The vehicle's two chassis frames fold about a common cross shaft. We need the piece that stands between them and to which both are locked.

Take the shaft axis and the vehicle's centre plane as datum. The piece turns by hand on two 4.8 mm bushes. The frames' bearings reach 23.8 mm out, and the bush flanges start at 27.1 mm. Toward this piece, a gear case reaches up to 21 mm from the shaft.

Two curved links, 3 mm thick where they are fixed, are each held by one ST2.9 × 9.5 tapping screw, 32.4 mm from the shaft and 12 degrees either side of the piece's centreline. The front link's seat lies 5.15 mm off the centre plane and faces back toward it. The rear link's lies 4.15 mm off on the same side and faces away.

A hand may press on top with 50 N, and each link then carries 65 N. 20,000 a year, used indoors.

The piece has to span the gear case and hold two links above it, so it is a stirrup with a head. The arms start 24.15 mm out and end at 27 mm, between the frames' bearings and the bush flanges. The cross bar's underside is 25 mm from the shaft, 4 mm clear of the case.

The two seats face opposite ways, so the head has two staggered ears, each 3 mm thick, on a 2.4 mm cross wall. A 9.5 mm screw goes 6.5 mm past its link. Each ear therefore carries a boss that makes the hole 7 mm deep and covers the screw's end. A 1.4 mm gusset runs from the bar up to the head on both sides, to steady the head if the hand pushes across the vehicle. The links bear the hand's load itself: at the middle fold they slope down from the head at 26.5 degrees and push it up with 2 × 65 × sin 26.5° = 58 N against 50 N, so the arms only hold back the other 8 N.

It is moulded in ABS and parted in its own plane. Side cores form the pivot bores and the bosses behind the ears. The 5.0 mm bores leave 0.2 mm on the bushes.

The model, in CadQuery:

```python
"""Yoke. The stirrup between the frames. x lies across the vehicle, y points away from the pivot, z fore and aft. An arch is one of the two curved links."""

import math
import cadquery as cq

DRAFT = 1.0  # usual draft, degrees
LEAST_DRAFT = 0.6  # on the ears and in the screw holes
SLOPE, LEAST_SLOPE = math.tan(math.radians(DRAFT)), math.tan(math.radians(LEAST_DRAFT))
LARGE_PILOT = 2.3
HANGER_R = 4.3
PIVOT_BORE = 5.0
LOCK_R = 32.4
LUG_ANGLE = 12
LUG_T = 3.2
YOKE_OUT, YOKE_IN, YOKE_TOP, YOKE_BAR, YOKE_W, YOKE_ROUND = 27, 24.15, 27.6, 2.6, 4.6, 1.2
HEAD_R, HEAD_T, HEAD_TOP, GUSSET_T, GUSSET_Z, GUSSET_Y = 3.5, 3, 37.4, 1.4, 34.5, 21
HEAD_WALL, CHEEK_W, CHEEK_T = 2.4, 5.6, 1.8  # the cross wall between the ears, and the two cheeks beside it
ARCH_GAP = 0.15
ARCH_T = 5.4
ARCH_WEB = 3
ARCH_RING_H = 0.4
ARCH_YS = (LUG_T / 2 + ARCH_GAP + ARCH_RING_H, LUG_T / 2 + ARCH_GAP + ARCH_T)  # the face of each arch that turns away from its ear, the front arch first
EAR_YS = (ARCH_YS[0] + ARCH_WEB, ARCH_YS[1] - ARCH_WEB)  # where each arch lies on its ear
HEAD_YS = (EAR_YS[1] - HEAD_T, EAR_YS[0] + HEAD_T)
EAR_BOSS_D, EAR_BOSS_L = 5.8, 7  # through each ear, long enough to cover the screw's end


def post(d, height, base, direction, slope=SLOPE):
    """A drafted round boss from the base point, d across at its free end."""
    return cq.Solid.makeCone(d / 2 + slope * height, d / 2, height, base, direction)


def pilot(d, depth, base, direction):
    """A drafted hole for a tapping screw, from the base point; d across at half its depth."""
    draft = LEAST_SLOPE * depth / 2
    return cq.Solid.makeCone(d / 2 + draft, d / 2 - draft, depth, base, direction)


side_view = cq.Plane((0, 0, 0), (0, 0, 1), (-1, 0, 0))
ear, height = LOCK_R * math.sin(math.radians(LUG_ANGLE)), LOCK_R * math.cos(math.radians(LUG_ANGLE))
root = YOKE_TOP - YOKE_BAR / 2
near, far = HEAD_YS

# two staggered ears, one for each arch, on a cross wall
head = (
    cq.Workplane(side_view)
    .moveTo(0, root)
    .lineTo(YOKE_W / 2 - 0.2, root)
    .lineTo(ear + 1, height - HEAD_R + 0.15)
    .threePointArc((ear + HEAD_R, height), (ear + 0.3, height + HEAD_R - 0.1))
    .lineTo(CHEEK_W / 2 + 0.1, height + HEAD_R)
    .lineTo(CHEEK_W / 2 - 0.1, HEAD_TOP - 0.1)
    .lineTo(0, HEAD_TOP)
    .close()
    .extrude(YOKE_OUT, both=True)
    .mirror("XY", union=True)
)
end = ear + HEAD_R + 1
lean = LEAST_SLOPE * end
half = [
    (near, 0),
    (near + 0.05, -CHEEK_W / 2),
    (near + CHEEK_T - 0.05, -CHEEK_W / 2),
    (near + CHEEK_T, -HEAD_WALL / 2),
    (EAR_YS[0] - lean / 2, -HEAD_WALL / 2),
    (EAR_YS[0] + lean / 2, -end),
    (far - lean, -end),
]
plan = (
    cq.Workplane("XZ")
    .polyline(half + [(near + far - x, -z) for x, z in half])
    .close()
    .extrude(2 * LOCK_R, both=True)
)
notch = cq.Workplane("XY", origin=((near + far) / 2, height + HEAD_R + 0.1, 0)).box(
    far - near - 2 * CHEEK_T + 0.2, HEAD_R, 2 * CHEEK_W, centered=(True, False, True)
)
head = head.intersect(plan).cut(notch)

low = -HANGER_R - 1
right = [(YOKE_IN, YOKE_TOP - YOKE_BAR), (YOKE_IN, low), (YOKE_OUT, low), (YOKE_OUT, YOKE_TOP)]
left = [(-x, y) for x, y in reversed(right)]
stirrup = cq.Sketch().polygon(right + left + right[:1]).vertices("not <Y").fillet(YOKE_ROUND)
side = (
    cq.Workplane(side_view)
    .center(0, YOKE_TOP)
    .rect(YOKE_W, 2 * YOKE_TOP)
    .extrude(YOKE_OUT + 1, both=True)
    .translate((0, 0, 0))
    .intersect(
        cq.Workplane(side_view)
        .center(0, YOKE_TOP)
        .rect(YOKE_W, 2 * YOKE_TOP)
        .extrude(YOKE_OUT + 1, both=True)
    )
    .union(cq.Workplane(side_view).circle(HANGER_R).extrude(YOKE_OUT + 1, both=True))
)
yoke = (
    cq.Workplane("XY")
    .placeSketch(stirrup)
    .extrude(HANGER_R + 0.5, taper=DRAFT)
    .mirror("XY", union=True)
    .intersect(side)
    .union(head)
)

seats = [(EAR_YS[0], -ear, 1), (EAR_YS[1], ear, -1)]  # x, z and the way the boss points
for x, z, way in seats:
    yoke = yoke.union(post(EAR_BOSS_D, EAR_BOSS_L - 1, (x + way, height, z), (way, 0, 0)))

gusset = (
    cq.Workplane("XY")
    .polyline([
        (-GUSSET_Y, root),
        (-GUSSET_Y, YOKE_TOP),
        (near + 0.5, GUSSET_Z),
        (far - 0.5, GUSSET_Z),
        (GUSSET_Y, YOKE_TOP),
        (GUSSET_Y, root),
    ])
    .close()
    .extrude(GUSSET_T / 2, both=True)
)
yoke = yoke.union(gusset)

for x, z, way in seats:
    yoke = yoke.cut(pilot(LARGE_PILOT, EAR_BOSS_L + 0.1, (x + way * EAR_BOSS_L, height, z), (-way, 0, 0)))
yoke = yoke.cut(cq.Workplane("YZ").circle(PIVOT_BORE / 2).extrude(YOKE_OUT + 0.5, both=True))

result = yoke
```
